- Level pivot pin on which a loaded support arm swings up and down.
- Positions are measured along the pin from its middle.
- Two fork cheeks hold it in 12 mm reamed bores, from ±19.5 to ±26. Spot faces of 19.05 lie at ±26.
- The arm's root turns on two full-complement needle bearings, 12 bore and 12 wide, with centres at ±11.25. They have no inner rings.
- Worst load on one bearing: 2.0 kN, of which 0.73 kN comes from the springs and 1.26 kN from the arm's twist.
- Swing of 120°, ten times a minute, greased, in dust.
- It must come out sideways with hand tools for repair, and nothing may stand far out from the cheeks.
- Needed: 300 a year.

The needles run straight on the pin, so its surface has to be a bearing race. I turn it from 16MnCr5, case-harden it under the needles and grind it to 11.995.

At 52 long its ends lie flush with the spot faces. Each end is tapped M8, and a low-headed screw there overlaps the cheek, so the pin cannot wander. With one screw out, it pushes through.

The threads are 14.5 deep and reach almost to the middle of the needles, so I check that section as a 12 mm pin with an 8 mm hole. The more heavily loaded cheek pushes with 1.35 kN at 11.5 mm from the needle's centre, or 15.5 N m. On a section modulus of 136 mm³ that is 114 MPa, which is low for this steel. Chamfers of 0.5 lead the pin through the bearings.

The part in CadQuery (millimetres):

```python
"""Lift pin."""

from math import radians, tan
import cadquery as cq

PIN_D = 12
PIN_PLAY = 0.005
PIN_CHAMFER = 0.5
CHEEK_SEAT = 26
LIFT_PIN = (PIN_D - PIN_PLAY, 2 * CHEEK_SEAT, 8, 14.5)  # diameter, length, thread and its depth
COARSE = {4: 0.7, 5: 0.8, 6: 1, 8: 1.25}


def turned(profile):
    """A solid of revolution about z from (radius, z) corners."""
    return cq.Workplane("XZ").polyline(profile).close().revolve(360, (0, 0, 0), (0, 1, 0))


def tapped(d, depth, pitch=None, point=118):
    """A blind tapped hole down from z = 0; the core drill goes 2.5 pitches further."""
    pitch = pitch or COARSE[d]
    core, end = (d - pitch) / 2, depth + 2.5 * pitch
    return turned([(0, 0), (d / 2, 0), (d / 2, -depth), (core, -depth), (core, -end), (0, -end - core / tan(radians(point / 2)))])


def tapped_pin(d, length, thread, depth):
    """A pin about z = 0 with a tapped hole in each end."""
    hole = tapped(thread, depth).translate((0, 0, length / 2))
    return (
        cq.Workplane("XY")
        .cylinder(length, d / 2)
        .faces("|Z")
        .edges()
        .chamfer(PIN_CHAMFER)
        .cut(hole)
        .cut(hole.rotate((0, 0, 0), (1, 0, 0), 180))
    )


result = tapped_pin(*LIFT_PIN)
```
